The job is to carry a tiny motor's torque to the rotor gear of a toy quadcopter. Datum: free end of the motor shaft, heights toward the motor.
- Shaft 1.0 mm across with a knurled end; the motor's face is at 5.2 mm.
- Mating gear: acetal, 70 teeth, module 0.3, 20° pressure angle, profile shift -0.3, centres 12.0 ± 0.1 mm, teeth between 1.0 and 3.0 mm.
- The ratio is 7 to 1.
- Motor and pinion are put in together through a 4.3 mm hole, whose floor then lies between 4.4 and 5.2 mm.
- The gear is slid in afterwards, from the shaft's free end, and has to find the teeth without force.
- Up to 38,500 rpm and 0.9 mN m in flight; 3.1 mN m for up to 0.05 s when the propeller is blocked at full throttle.
- 200,000 a year.

Ten teeth are few, and standard ones would be deeply undercut. Shifting the profile by +0.3 thickens their roots and matches the gear's -0.3. The tips come to 3.78 mm, which still passes the 4.3 mm hole.

I mould it in PA6, since nylon on acetal wears less than acetal on itself. The tooth force in flight is at most 0.9 / 1.5 = 0.6 N. A blocked propeller raises it to 3.1 / 1.5 = 2.1 N. On the tip of a single tooth, 0.7 mm above a root 0.44 mm thick and over the gear's 2 mm face, that bends the root with about 23 MPa, while moist PA6 yields at some 40 MPa. Between the bore and the tooth roots 0.7 mm of wall remains, enough to hold a press fit of 0.03 mm on the knurled shaft.

The pinion is 3.6 mm long, more than the gear's 2 mm face, so the gear may sit a little high or low. It is pressed on until it is flush with the shaft's end, which a flat anvil sets without a gauge.

Its free end is coned over about 0.7 mm, so that the gear's teeth slide in as it is turned. The cone ends before the gear's face begins.

CAD program (CadQuery, mm):

```python
"""Pinion. Its lower end is coned, so that the gear's teeth find their way in."""

import math
import cadquery as cq

LEAD_IN = 0.3  # at the mouth of the bore
MODULE = 0.3
PINION_TEETH = 10
SHIFT = 0.3
DEDENDUM = 1.35
PINION_BACKLASH = 0.02
MOTOR_SHAFT = 1
PINION_PRESS = 0.03
PINION_W = 3.6


def tan(degrees):
    return math.tan(math.radians(degrees))


def polar(r, degrees):
    return r * math.cos(math.radians(degrees)), r * math.sin(math.radians(degrees))


def gear_profile(teeth, shift, backlash):
    """Involute teeth of 20 degrees, one centred on +X."""
    pitch_r, angle = MODULE * teeth / 2, math.radians(20)
    base, root, tip = pitch_r * math.cos(angle), pitch_r - MODULE * (DEDENDUM - shift), pitch_r + MODULE * (1 + shift)
    thick = MODULE * (math.pi / 2 + 2 * shift * math.tan(angle)) - backlash

    def half_tooth(r):
        a = math.acos(min(base / r, 1))
        return math.degrees(thick / 2 / pitch_r + math.tan(angle) - angle - math.tan(a) + a)

    radii = (base, base + 0.4 * (tip - base), tip)
    step = 360 / teeth
    profile = cq.Workplane("XY").moveTo(*polar(root, -half_tooth(root)))
    for k in range(teeth):
        at = k * step
        rise, fall = ([polar(r, at + side * half_tooth(r)) for r in radii] for side in (-1, 1))
        profile = (
            profile.lineTo(*rise[0])
            .threePointArc(rise[1], rise[2])
            .lineTo(*fall[2])
            .threePointArc(fall[1], fall[0])
            .lineTo(*polar(root, at + half_tooth(root)))
            .lineTo(*polar(root, at + step - half_tooth(root)))
        )
    return profile.close()


tip_d = MODULE * (PINION_TEETH + 2 * (1 + SHIFT))
cone_r = tip_d / 2 - 2 * MODULE
bore_r = (MOTOR_SHAFT - PINION_PRESS) / 2

# the coned envelope, with the bore and its lead-in
envelope = (
    cq.Workplane("YZ")
    .polyline(
        [
            (bore_r, 0),
            (cone_r, 0),
            (cone_r + PINION_W * tan(40), PINION_W),
            (bore_r + LEAD_IN * tan(35), PINION_W),
            (bore_r, PINION_W - LEAD_IN),
        ]
    )
    .close()
    .revolve(360, (0, 0, 0), (0, 1, 0))
)

result = gear_profile(PINION_TEETH, SHIFT, PINION_BACKLASH).extrude(PINION_W).intersect(envelope)
```
